- Swinging arm that flaps a fin under water through 16°, at up to 3 Hz.
- Datum: pivot, in the arm's middle plane; y up the arm, x outward, z along the pivot.
- Stainless bushes at y 0 and y 94.5: 6.94 across, 6.2 long in all, with a flange 9 across and 1 thick. The flange is on the +z side at the pivot and on the -z side at the upper joint. The arm needs 0.1 of end play each way.
- A link at the upper joint sweeps up to y 102.5, 3.1 from the middle plane on the +z side.
- Fin root: flat, inner face at x 1.5, from y 110 to 126; two M3 screws along x at y 116, z ±4.
- Water: 10 N on the fin at y 170, either way. Jam: 154 N at the upper joint, held by 86 N at y 170.
- Ten a year.

The bushes fix the thickness: 6.2 less two end plays is 6 mm. Acetal runs on wet stainless, so the arm is its own bearing. Each bore has a 1 mm deep counterbore for the flange, on opposite faces, which is one reason to mill it from both sides.

The bar is 15 mm wide. At the top it turns into a paddle 16 mm wide and 7 mm thick, which gives the fin a flat seat. The paddle flares out at y 107 with 3 mm fillets that start at y 104, just above the link's sweep.

The neck near y 106 has about 105 mm3. The water gives 10 x 64 = 640 N mm there, or 6 MPa, and a jam 86 x 64 = 5,500 N mm, or 52 MPa. Between the screw holes only 75 mm3 is left, and a jam gives up to 86 x 54 = 4,600 N mm: 62 MPa, just below acetal's yield of about 65.

CAD program (CadQuery, mm):

```python
"""Rocker. Origin: the pivot, in the fin's middle plane; y runs up the bar, x outward."""

import cadquery as cq

ROCKER_L = 94.5
ROCKER_T = 6
LEAD_IN = 0.3
M3_CLEAR = 3.4
ROCKER_W = 15
BUSH_D = 7
BUSH_FLANGE_T = 1
BUSH_SINK_D = 9.5
FIN_AT = 116
PADDLE_W, PADDLE_T, PADDLE_TOP = 16, 7, 10
PADDLE_FACE = 1.5  # the fin's seat, outward of the bar's middle
FLARE_AT, FLARE_R = 107, 3  # the paddle flares out of the bar just above the link
OUTER_SHOULDER, OUTER_NECK = 99, 107
INNER_SHOULDER, INNER_NECK = 104, 110.5
NECK_R = 4.5
FIN_SCREW_PITCH = 8


def rims(part, d):
    """The circular edges of that diameter."""
    return part.edges("%CIRCLE").filter(lambda e: abs(2 * e.radius() - d) < 1e-4)


def rocker_outline():
    half, back, top = ROCKER_W / 2, PADDLE_FACE - PADDLE_T, FIN_AT + PADDLE_TOP
    return (
        cq.Workplane("XY", origin=(0, 0, -PADDLE_W))
        .moveTo(half, 0)
        .lineTo(half, OUTER_SHOULDER)
        .lineTo(PADDLE_FACE, OUTER_NECK)
        .lineTo(PADDLE_FACE, top)
        .lineTo(back, top)
        .lineTo(back, INNER_NECK)
        .lineTo(-half, INNER_SHOULDER)
        .lineTo(-half, 0)
        .threePointArc((0, -half), (half, 0))
        .close()
        .extrude(2 * PADDLE_W)
        .edges("|Z")
        .filter(lambda e: OUTER_SHOULDER - 1 < e.Center().y < INNER_NECK + 1)
        .fillet(NECK_R)
    )


skin, top, foot = ROCKER_T / 2, FIN_AT + 2 * PADDLE_TOP, -ROCKER_W
side = [
    (foot, -skin),
    (FLARE_AT, -skin),
    (FLARE_AT, -PADDLE_W / 2),
    (top, -PADDLE_W / 2),
    (top, PADDLE_W / 2),
    (FLARE_AT, PADDLE_W / 2),
    (FLARE_AT, skin),
    (foot, skin),
]
rocker = (
    cq.Workplane("YZ", origin=(-ROCKER_W, 0, 0))
    .polyline(side)
    .close()
    .extrude(2 * ROCKER_W)
    .edges("|X")
    .edges(cq.selectors.BoxSelector((-1, FLARE_AT - 1, -skin - 1), (1, FLARE_AT + 1, skin + 1)))
    .fillet(FLARE_R)
    .intersect(rocker_outline())
)

pivot_face = cq.Workplane("XY", origin=(0, 0, skin))
link_face = cq.Workplane(cq.Plane(origin=(0, ROCKER_L, -skin), xDir=(1, 0, 0), normal=(0, 0, -1)))
for face in (pivot_face, link_face):
    rocker = (
        rocker.copyWorkplane(face)
        .pushPoints([(0, 0)])
        .cboreHole(BUSH_D, BUSH_SINK_D, BUSH_FLANGE_T)
    )
rocker = rims(rocker, BUSH_D).chamfer(LEAD_IN)

rocker = (
    rocker.copyWorkplane(cq.Workplane("YZ", origin=(PADDLE_FACE, FIN_AT, 0)))
    .pushPoints([(0, s * FIN_SCREW_PITCH / 2) for s in (-1, 1)])
    .hole(M3_CLEAR, PADDLE_T)
)

result = rocker
```
